- Seat on which a plant bonds its own nest for one small part, on a cart's shelf. It must show up clearly when empty.
- Flat top of at least 75 x 60 mm.
- It rests on a rubber pad 8 mm thick, 62 mm wide and 46 mm deep, which lies on a plastic pedestal with a 2.5 mm top. Datum: the pad's upper face, 3 mm behind its front edge, on its centre line. The pedestal's top begins 3 mm behind the datum, so the front 6 mm of the pad hang free.
- Two holes lie 22 mm behind the datum, one 11 mm to the left and one 13 mm to the right. They are 9 mm wide in the pad and 4.5 mm in the pedestal.
- A 4.2 x 16 mm tapping screw comes up through the left one.
- Load: 42 N downward, on a slope of up to 28 degrees.
- Yearly need: 2,160.

The block is a shallow cap, 88 x 70 x 12 mm, moulded in white ABS so that no paint can wear off. With 2 degrees of draft and a 1.5 mm edge round, about 84 x 66 mm of the top stays flat. Walls are 2.5 mm, and the gate is at the back, out of the worker's view.

The screw must not crush the rubber. So its boss reaches 8 mm down through the pad and stands on the pedestal, and tightening pulls plastic against plastic. The bore takes about 13.5 mm of screw.

A peg on the other side goes on through the pedestal's top. It is about 3.9 mm thick there, in a 4.5 mm hole, and keeps the block from turning on its one screw.

The front wall and a thin cross rib 36 mm behind it lie on the pad, one on each side of the boss. Under the rib the pedestal backs the rubber, which steadies the block against rocking backward. The front wall stands on the pad's free lip, which gives more easily, so the boss and its screw must keep the block from tipping forward. They can do so without the rubber: 42 N on the top's front edge, at 28 degrees, is 37 N down on the block, 16 mm ahead of the boss's rim, and 20 N forward, 20 mm above the pedestal. That pulls the screw with (37 x 16 + 20 x 20) / 3.9 = about 250 N, or some 2 MPa of shear in the ABS round its thread.

The part in CadQuery (millimetres):

```python
"""White block."""

import cadquery as cq

HOLDER_WALL = 2.5
BLOCK_BOSS = (-11, 22)
BLOCK_PEG = (13, 22)
INSIDE_ROUND, OUTSIDE_ROUND = HOLDER_WALL / 2, 1.5  # along the top's edge
PAD, WHITE_BLOCK = (62, 46, 8), (88, 70, 12)


def block_body(inset):
    width, depth, height = WHITE_BLOCK
    outline = (
        cq.Sketch()
        .rect(width - 2 * inset, depth - 2 * inset)
        .vertices()
        .fillet(2 if inset else 4)
    )
    return (
        cq.Workplane("XY", origin=(0, depth / 2, 0))
        .placeSketch(outline)
        .extrude(height - inset, taper=2)
        .faces(">Z")
        .edges()
        .fillet(INSIDE_ROUND if inset else OUTSIDE_ROUND)
    )


def cone(bottom_radius, top_radius, height, position):
    return cq.Workplane(
        obj=cq.Solid.makeCone(bottom_radius, top_radius, height, pnt=cq.Vector(*position))
    )


inside = WHITE_BLOCK[2] - HOLDER_WALL

# rib that lies on the pad
rib = (
    cq.Workplane("XY", origin=(0, PAD[1] - 10, 0))
    .rect(WHITE_BLOCK[0] - HOLDER_WALL, 1.2)
    .extrude(inside + 0.5, taper=-1)
)

boss_base = (*BLOCK_BOSS, -PAD[2])
peg_base = (*BLOCK_PEG, -PAD[2] - HOLDER_WALL)

result = (
    block_body(0)
    .cut(block_body(HOLDER_WALL))
    .union(rib)
    .union(cone(3.9, 4.2, PAD[2] + inside + 1, boss_base))
    .cut(cone(1.75, 1.55, PAD[2] + inside - 1, boss_base))
    .union(cone(1.9, 2.3, PAD[2] + HOLDER_WALL + inside + 1, peg_base))
)
```
